Inside a brass socket, something springy must carry 15 A to a round plug pin and grip it through years of plugging. That is your part; we use 350,000 a year.

Depths are from the socket's front face. The bore is 4.7 mm wide and 10 mm deep. Between 5.3 and 9.5 mm it widens to a chamber of 4.9 mm, and your part must lock itself there, put in from the front with no tool work afterwards. The pin is 3.8 mm with a rounded tip and goes about 9 mm deep.

Pushing one pin in may take 7 N at most. A pin that enters slightly crooked must not bend anything for good. The socket works from -30 to 80 °C, plus its own heating, and the grip must not fade.

A grip that lasts in heat calls for beryllium copper, which relaxes far less than brass. I stamp a comb from 0.2 mm strip, form it and wrap it into a cage; silver plating keeps the touching faces good.

The band is six-sided, 4 mm long, with an open seam. It measures 4.93 mm over its rounded corners, closes to pass the 4.7 mm bore, and opens into the chamber, whose ends then hold it.

One finger, 1.3 mm wide, rises from each flat. It leans in 7 degrees, so the six close to 3.52 mm, and its tip flares out 20 degrees over 0.3 mm to receive the pin. A 3.8 mm pin has to lift each finger 0.14 mm. With the tips free, that gives about 2.2 N, as 3EIδ/L³ over 2.8 mm; six fingers at a friction of 0.4 need 5.3 N to slide, which leaves 1.7 N for the entry. The peak at entry needs a test.

The short flare and the small lean keep the tips free. A lifted finger also tilts, so with a flare of 0.45 mm and a lean of 8 degrees, the corners of its tip would stand 2.38 mm from the axis with the pin in, and the bore's radius is 2.35 mm. They would jam there, and the push would go past 7 N. With 0.3 mm and 7 degrees, the corners stay 0.03 mm off the bore. The bore then stops a finger that a crooked pin pushes further.

The model, in CadQuery:

```python
"""Contact spring. An open six-sided band that springs out into the contact's chamber, with a finger on each side to grip the pin.

z = 0 is the band's deep end, 9.4 mm behind the socket's front face; the fingers point toward that face, along +z.
"""

import math

import cadquery as cq

CAGE_T, CAGE_FLATS, CAGE_R, BAND_L, FINGERS, FINGER_W = 0.2, 4.1, 0.65, 4, 6, 1.3
FINGER_ROOT, FINGER_L, FINGER_LEAN, FLARE_L, FLARE = 4.4, 2.4, 7, 0.3, 20  # the fingers close to 3.52; lifted, their tips clear the bore by 0.03

lean, flare = math.radians(FINGER_LEAN), math.radians(FLARE)
inner, outer = CAGE_FLATS / 2, CAGE_FLATS / 2 + CAGE_T
bend_x = inner - CAGE_R  # centre of the bend at the finger's root
bend_z = FINGER_ROOT - (CAGE_R + CAGE_T / 2) * math.tan(lean / 2)
arm_x = (inner + outer) / 2 - FINGER_L * math.sin(lean)
arm_z = FINGER_ROOT + FINGER_L * math.cos(lean)
flare_x, flare_z = FLARE_L * math.sin(flare), FLARE_L * math.cos(flare)
half_x, half_z = CAGE_T / 2 * math.cos(lean), CAGE_T / 2 * math.sin(lean)


def bend_end(r):
    return (bend_x + r * math.cos(lean), bend_z + r * math.sin(lean))


def prism(apothem, corner_r):
    """The band's six-sided outline, with a corner on +x, as a solid."""
    r = apothem / math.cos(math.pi / FINGERS)
    angles = [2 * math.pi * i / FINGERS for i in range(FINGERS)]
    return (
        cq.Workplane("XY")
        .polyline([(r * math.cos(a), r * math.sin(a)) for a in angles])
        .close()
        .extrude(BAND_L)
        .edges("|Z")
        .fillet(corner_r)
    )


finger = (
    cq.Workplane("XZ")
    .moveTo(outer, BAND_L)
    .lineTo(outer, bend_z)
    .tangentArcPoint(bend_end(CAGE_R + CAGE_T), relative=False)
    .lineTo(arm_x + half_x, arm_z + half_z)
    .lineTo(arm_x + half_x + flare_x, arm_z + half_z + flare_z)
    .lineTo(arm_x - half_x + flare_x, arm_z - half_z + flare_z)
    .lineTo(arm_x - half_x, arm_z - half_z)
    .lineTo(*bend_end(CAGE_R))
    .tangentArcPoint((inner, bend_z), relative=False)
    .lineTo(inner, BAND_L)
    .close()
    .extrude(FINGER_W / 2, both=True)
)

seam_x, seam_y = FINGER_W + 1.5 * CAGE_FLATS, CAGE_FLATS * math.sin(math.pi / 3)
seam = (
    cq.Workplane("XY")
    .polyline([(FINGER_W, 0), (seam_x, -seam_y), (seam_x, seam_y)])
    .close()
    .extrude(BAND_L)
)
cage = (
    prism(outer, CAGE_R + CAGE_T)
    .cut(prism(inner, CAGE_R))
    .cut(seam)  # the seam
)
for i in range(FINGERS):
    cage = cage.union(finger.rotate((0, 0, 0), (0, 0, 1), (180 + 360 * i) / FINGERS))

result = cage
```
